Motors travel in trays with their cables off, and the M12 encoder connector must arrive clean and with its thread unhurt.

- The connector stands on a flat plate. From the plate up it has a smooth collar, 12.6 mm across and 4.5 mm high, then an M12 x 1 thread that ends 13 mm over the plate.
- A screw boss beside it leaves 8.9 mm from the connector's middle, for the first 4.5 mm of height.
- It is pushed on and pulled off by hand, without tools, and must not fall off in transport.
- It should keep out dust and splashes; it isn't part of the motor's seal in use.
- 20,000 a year.

A soft cap can grip by stretch alone, so it needs no thread and goes on with one push. I mould it in TPE.

Its bore is 12.3 mm, which is 0.3 mm less than the smooth collar; the rubber stretches by about 2.4% and holds there. Higher up the bore narrows with its draft but still just clears the 12 mm thread, so the thread neither cuts the cap nor makes it hard to pull.

The rim flares to 16.6 mm, which stiffens the mouth and stays 0.6 mm clear of the screw boss. It lies on the plate and narrows upward, so fingers can't lift by it; they pinch the soft sides near the crown and rock the cap off. The crown slants by 17 degrees and is 16.5 mm high at the middle. Even at the low side the inside is 13.2 mm high, just over the connector's rim. The walls are about 1.4 to 2.1 mm thick.

The model, in build123d:

```python
"""Signal cap. A soft cap with a flared rim and a slanted crown."""

from functools import cache
from build123d import *

FINE_DRAFT = 0.6  # degrees, mouldings and long walls
SIGNAL_R = 6.3
CAP_WALL = 1.3
TALL_CAP_H = 16.5
TALL_CAP_SLANT = 17


def outline(points, plane=Plane.XY):
    """A closed sketch through points; a third number rounds that corner."""
    corners = [p[:2] for p in points]
    if sum(a[0] * b[1] - b[0] * a[1] for a, b in zip(corners, corners[1:] + corners[:1])) < 0:
        corners.reverse()
    with BuildSketch(plane) as shape:
        Polygon(*corners, align=None)
        for point in (p for p in points if len(p) == 3):
            fillet(shape.vertices().sort_by_distance((*point[:2], 0))[0], point[2])
    return shape.sketch


def section(points):
    """Half a section through the axis, as (radius, z)."""
    return outline(points, Plane.XZ)


CAP_GRIP = 0.3  # a cap is this much smaller than the connector that it is stretched over


@cache
def tall_cap_room():
    with BuildPart() as room:
        with BuildSketch():
            Circle(SIGNAL_R - CAP_GRIP / 2)
        extrude(amount=TALL_CAP_H + 4, taper=FINE_DRAFT)
        split(bisect_by=Plane.XY.rotated((0, -TALL_CAP_SLANT, 0)).moved(Pos(0, 0, TALL_CAP_H - CAP_WALL - 0.2)), keep=Keep.BOTTOM)
    return room.part


grip = SIGNAL_R
with BuildPart() as cap:
    revolve(section([(0, 0), (grip + CAP_WALL + 0.7, 0), (grip + CAP_WALL + 0.6, 1), (grip + CAP_WALL + 0.2, 2.5), (grip + CAP_WALL - 0.4, TALL_CAP_H + 4), (0, TALL_CAP_H + 4)]), Axis.Z)
    split(bisect_by=Plane.XY.rotated((0, -TALL_CAP_SLANT, 0)).moved(Pos(0, 0, TALL_CAP_H)), keep=Keep.BOTTOM)
    fillet(cap.faces().filter_by(GeomType.PLANE).sort_by(Axis.Z)[-1].edges(), 1.6)
    add(tall_cap_room(), mode=Mode.SUBTRACT)

result = cap.part
```
